At up to 6000 rpm this shaft carries a servo motor's rotor and drives a belt pulley with 3.05 N m at peak. Rearward from the mounting face, its plain 12 h6 output end starts at -30 mm; an optional lip seal runs on 14 mm between -7 and -2; a bearing of 15 mm bore lies from 1 to 12. Rotor rings and cores of 16 mm bore fill 17 to 61 mm and go on from behind, the cores pressed tight and lined up by a 3 x 3 x 28 mm key that ends at 58. A bearing of 12 mm bore lies from 69.5 to 77.5, and behind it an encoder hub of 8 mm bore, with its web at 83.5, is pulled onto that bearing's inner ring by an M3 screw. The belt pulls 196 N at -20 mm, with 78 N along the shaft. Output is 20,000 a year.

Every seat must run true to the others, so the shaft is turned from C45 bar and then ground between centres. Reliefs 1.5 mm wide and 0.2 mm deep let the wheel run out at the shoulders.

The worst section is the relief behind the output journal, 11.6 mm across. There the belt bends it with 196 x 13 / 153 = 17 MPa, and peak torque adds 3050 / 306 = 10 MPa in shear, far below what C45 bears.

A 19.2 mm collar from 12 to 17 mm stops the front bearing on one side and the rotor on the other. Behind it the diameters only fall, so the rotor's rings and cores, the rear bearing and the hub go on from the rear. The cores' land is 16.02 mm, for a press fit. Its last part is 15.96 mm, where a core finds the key before it grips.

The rear journal ends 0.2 mm short of its bearing's face, so the encoder hub rests on the ring and not on the shaft. An 8 mm stub centres the hub.

The model, in FreeCAD:

```python
"""Shaft."""

import math
import FreeCAD as App
import Part
from FreeCAD import Vector

BOSS_H = 7
CORE_DRAFT = 3
LEAD_IN = 0.3
PITCH = {2: 0.4, 2.5: 0.45, 3: 0.5}
SHAFT_TAP = 8
FRONT_BEARING, FRONT_BEARING_Z = (15, 35, 11, 21.4), 1  # 6202
REAR_BEARING, REAR_BEARING_Z = (12, 28, 8, 17.1), 69.5  # 6001
JOURNAL_GRIP = 0.01
CORE_GRIP = 0.02
STACK_Z = 20
STACK_L = 38
STACK_END = STACK_Z + STACK_L
CORE_BORE = 16
KEY_W = 3
KEY_L = 28
KEYSEAT_DEPTH = 1.8
KEY_X, KEY_Z = CORE_BORE / 2 - KEYSEAT_DEPTH, STACK_END - KEY_L / 2
BALANCE_T = 3
SHAFT_D, SHAFT_OUT = 12, 30  # 12 h6, keyless
STUB_D, STUB_Z, RELIEF_W, RELIEF_DEPTH, CENTRE_D = 8, 83, 1.5, 0.2, 3.6
SHAFT_STEPS = [  # diameter, z at which it ends, the end that has a grinding relief
    (SHAFT_D, -BOSS_H, 1),
    (14, FRONT_BEARING_Z - 0.5, 1),  # land of the optional lip seal
    (FRONT_BEARING[0] + JOURNAL_GRIP, FRONT_BEARING_Z + FRONT_BEARING[2], 1),
    (19.2, STACK_Z - BALANCE_T, 0),
    (CORE_BORE + CORE_GRIP, STACK_END - KEY_W, -1),
    (CORE_BORE - 0.04, STACK_END + BALANCE_T + 0.5, 0),  # here a core finds the key before its fit grips
    (14.5, REAR_BEARING_Z, 0),
    (REAR_BEARING[0] + JOURNAL_GRIP, REAR_BEARING_Z + REAR_BEARING[2] - 0.2, -1),
    (STUB_D - 0.01, STUB_Z, -1),
]


def slope(length, angle=CORE_DRAFT):
    return length * math.tan(math.radians(angle))


def revolved(points):
    """A solid turned about z, through (r, z) points."""
    corners = [Vector(r, 0, z) for r, z in points]
    section = Part.Face(Part.makePolygon(corners + corners[:1]))
    return Part.makeSolid(section.revolve(Vector(0, 0, 0), Vector(0, 0, 1), 360))


def drill_depth(thread, depth):
    return depth + 2 * PITCH[thread]


def tapped_hole(thread, depth):
    """A blind thread down from z = 0, with its tap drill and point."""
    core, floor = (thread - PITCH[thread]) / 2, drill_depth(thread, depth)
    return revolved([(0, 0), (thread / 2, 0), (thread / 2, -depth), (core, -depth), (core, -floor), (0, -floor - 0.6 * core)])


def shaft_lands():
    """Each step of the shaft: radius, from, to, the end with a relief."""
    starts = [-SHAFT_OUT] + [end for _, end, _ in SHAFT_STEPS]
    return [(d / 2, start, end, relief) for (d, end, relief), start in zip(SHAFT_STEPS, starts)]


def make_rotor_key():
    r = KEY_W / 2
    low, high = KEY_Z - KEY_L / 2 + r, KEY_Z + KEY_L / 2 - r
    a, b = Vector(KEY_X, -r, low), Vector(KEY_X, r, low)
    c, d = Vector(KEY_X, r, high), Vector(KEY_X, -r, high)
    outline = Part.Wire([
        Part.Arc(a, Vector(KEY_X, 0, low - r), b).toShape(),
        Part.LineSegment(b, c).toShape(),
        Part.Arc(c, Vector(KEY_X, 0, high + r), d).toShape(),
        Part.LineSegment(d, a).toShape(),
    ])
    return Part.makeSolid(Part.Face(outline).extrude(Vector(KEY_W, 0, 0)))


lands = shaft_lands()
radii, line = [0, *(land[0] for land in lands), 0], []
for k, (r, start, end, _) in enumerate(lands):
    line += [(r - LEAD_IN, start), (r, start + LEAD_IN)] if r > radii[k] else [(r, start)] * ((r, start) != line[-1])
    line += [(r, end - LEAD_IN), (max(r - LEAD_IN, radii[k + 2]), end)] if r > radii[k + 2] else [(r, end)]
shaft = revolved([(0, -SHAFT_OUT), *line, (0, STUB_Z)])
for r, start, end, relief in lands:
    if relief:
        z = start if relief < 0 else end - RELIEF_W
        shaft = shaft.cut(revolved([(r - RELIEF_DEPTH, z), (r + 0.1, z), (r + 0.1, z + RELIEF_W), (r - RELIEF_DEPTH, z + RELIEF_W)]))
for z, way in ((-SHAFT_OUT, 1), (STUB_Z, -1)):  # centres for grinding
    shaft = shaft.cut(revolved([(0, z), (CENTRE_D / 2, z), (0, z + way * slope(CENTRE_D / 2, 60))]))
hub_hole = tapped_hole(3, SHAFT_TAP)
shaft = shaft.cut(hub_hole.translated(Vector(0, 0, STUB_Z)))
shaft = shaft.cut(make_rotor_key())

result = shaft.removeSplitter()
Part.show(result)
```
